- One of the two side discs of a cage-like wheel that carries a robot's track. Eight to a chassis, so 16,000 a year, and light weight counts.
- Datum: wheel axis.
- Bearing: 7 mm outside diameter, 2.5 mm wide in all, including a flange 0.6 mm thick and 8.2 mm across that stays outside the wheel. It should not stick out on the inside.
- Spacers: three M3 hexagons, 4.7 mm across flats, at radius 8, equally spaced.
- Track: its inner face runs round the wheel at radius 24.3. Guide horns pass close to the disc's inner side, reaching in to radius 19.8.
- Load: up to 52 N from the track on the wheel's two discs together, with side rubbing as the robot turns.
- Dry, dusty floors.

The bearing sets the thickness: 2.5 mm less its 0.6 mm flange leaves 1.9 mm, so it ends flush inside. A flat disc of 5052-H32 aluminium sheet, 48.5 mm across, then does the whole job.

At 16,000 a year a compound die that pierces and blanks in one stroke pays for itself. It asks for rounded corners and webs at least as wide as the sheet is thick.

Three curved windows between radius 13.5 and 19.5 take out about a fifth of the metal. They leave a rim 4.75 mm wide and broad spokes, and their corners have 1 mm radii. The side facing the horns stays flat.

A punched hole is too rough for a bearing, so the seat is reamed to 6.99 mm, a close fit on the 7 mm ring. The three screw holes are 3.2 mm. They have play, so the bearings, not the screws, must line up the two discs. Anodising hardens the surface that the track rubs.

The model, in OpenSCAD:

```openscad
// Wheel disc.

$fn = 96;

WHEEL_D = 48.5;
DISC_T = 1.9;
SPACER_R = 8;
WINDOW_RI = 13.5;
WINDOW_RO = 19.5;
WINDOW_ARC = 76;
WINDOW_CORNER = 1;
SPACER_HOLE = 3.2;
BEARING_SEAT = 6.99;  // the seat is reamed

ARC_STEPS = 38;

function polar(radius, angle) = radius * [cos(angle), sin(angle)];

function arc(radius, start, end) =
    [for (i = [0:ARC_STEPS]) polar(radius, start + (end - start) * i / ARC_STEPS)];

module window() {
    start = 60 - WINDOW_ARC / 2;
    end = 60 + WINDOW_ARC / 2;
    offset(r = WINDOW_CORNER)
        offset(delta = -WINDOW_CORNER)
            polygon(concat(
                arc(WINDOW_RO, start, end),
                arc(WINDOW_RI, end, start)
            ));
}

module disc() {
    linear_extrude(DISC_T)
        difference() {
            circle(d = WHEEL_D, $fn = 192);
            circle(d = BEARING_SEAT);
            for (angle = [0, 120, 240])
                rotate(angle) {
                    translate([SPACER_R, 0])
                        circle(d = SPACER_HOLE);
                    window();
                }
        }
}

disc();
```
